The outer face of a robot's rear door covers its metal pan. Heights count from the floor, y rearward from the drive axle, x from the middle. Its neighbours are a base cover that ends at z 320, a roof that starts at 1,141.5, and side panels that end at y 357.5; base cover and roof are 440 wide with their rear faces at y 410 and R40 corners. The pan offers two level landings, 350 × 16 mm, at z 338 and 1,114, both at y 405. Hinge knuckles of 8 mm diameter stand at x −223, y 358, over 555 mm centred at z 738. A grip cup of 40 × 120 mm with R10 corners sits at x 85, z 945, and brings in a 400 N pull. Beds knock it, and it is wiped with disinfectant. 200 a year.

All its bends are upright, so it needs no deep forming. It is cut flat from 4 mm ABS, bent hot over a form to R40 at both corners, and painted.

It runs from z 322 to 1,140 and forward to y 359, leaving gaps of 1.5 to 2 mm to base cover, roof and side panels. On the hinge side the edge is cut back to y 363.5 over 557 mm, 1.5 mm clear of the knuckles and 1 mm beyond each end of their row. The grip's opening is 40.6 × 120.6.

Its inner face lies at y 406, which leaves 1 mm for foam tape on the two landings, so no screws show. Of the 400 N pull the upper tape takes 400 × 607/776 = 313 N, or 0.06 MPa over 350 × 16 mm. That is low as an average, but the grip sits 85 mm off the middle. The open sheet twists too easily to share this evenly between the tapes, so the upper one's 313 N also acts 85 mm off its middle. This adds 313 × 85 × 175/(16 × 350³/12) = 0.08 MPa at the tape's near end, 0.14 MPa in all. The pull also peels, so the bond is to be tested. The bent sides stiffen the sheet between the landings.

CAD program (build123d, mm):

```python
"""Door skin."""

from math import radians, sin, tan
from build123d import *

HALF_W = 220
REAR = 410
PANEL_T = 4
SEAM = 1
REAR_R = 40
ROOF_SEAM_Z = 1141
COVER_TOP = 320
HINGE_Y = 358
HINGE_Z = 738
HINGE_L = 555
KNUCKLE_D = 8
DOOR_Z = COVER_TOP + 2
PULL_X, PULL_Z, PULL_W, PULL_H = 85, 945, 40, 120


def outline(*corners):
    """A face through corners (x, y) or (x, y, radius)."""
    points, runs = [Vector(c[0], c[1]) for c in corners], []
    for k, (corner, here) in enumerate(zip(corners, points)):
        back, ahead = (points[k - 1] - here).normalized(), (points[(k + 1) % len(points)] - here).normalized()
        radius, half = corner[2] if len(corner) > 2 else 0, radians(back.get_angle(ahead)) / 2
        reach = radius / tan(half)
        runs.append((here + back * reach, here + (back + ahead).normalized() * (radius / sin(half) - radius), here + ahead * reach) if radius else (here,))
    edges = []
    for run, following in zip(runs, runs[1:] + runs[:1]):
        if len(run) == 3:
            edges.append(Edge.make_three_point_arc(*run))
        if (following[0] - run[-1]).length > 1e-6:
            edges.append(Edge.make_line(run[-1], following[0]))
    face = Face(Wire(edges))
    return face if face.normal_at().Z > 0 else -face


def both_sides(*corners):
    """Corners for x > 0, followed by their mirror images."""
    return [*corners, *((-c[0], *c[1:]) for c in reversed(corners) if c[0])]


def strip(thickness, *corners):
    """The section of a bent sheet that lies left of the line through corners (x, y) or (x, y, inside radius)."""
    points, near, far = [Vector(c[0], c[1]) for c in corners], [], []
    ways = [(b - a).normalized() for a, b in zip(points, points[1:])]
    for corner, here, before, after in zip(corners, points, ways[:1] + ways, ways + ways[-1:]):
        left = Vector(-(before + after).Y, (before + after).X).normalized()
        other = here + left * (thickness / left.dot(Vector(-after.Y, after.X)))
        inside, turns_left = corner[2] if len(corner) > 2 else None, before.cross(after).Z > 0
        near.append((here.X, here.Y, 0 if inside is None else inside + thickness * turns_left))
        far.append((other.X, other.Y, 0 if inside is None else inside + thickness * (not turns_left)))
    return outline(*near, *reversed(far))


def level(z):
    return Plane.XY.offset(z)


def rear_plane(x, z):
    return Plane((x, REAR, z), x_dir=(-1, 0, 0), z_dir=(0, 1, 0))


def rear_section(y):
    return strip(PANEL_T, *both_sides((HALF_W, y), (HALF_W, REAR, REAR_R - PANEL_T)))


with BuildPart() as skin:
    with BuildSketch(level(DOOR_Z)):
        add(rear_section(HINGE_Y + SEAM))
    extrude(amount=ROOF_SEAM_Z - SEAM - DOOR_Z)
    with Locations((-HALF_W, HINGE_Y, HINGE_Z)):
        Box(4 * PANEL_T, KNUCKLE_D + 3 * SEAM, HINGE_L + 2 * SEAM, mode=Mode.SUBTRACT)
    with BuildSketch(rear_plane(PULL_X, PULL_Z)):
        RectangleRounded(PULL_W + 0.6, PULL_H + 0.6, 10.3)
    extrude(amount=-PANEL_T, mode=Mode.SUBTRACT)

result = skin.part
```
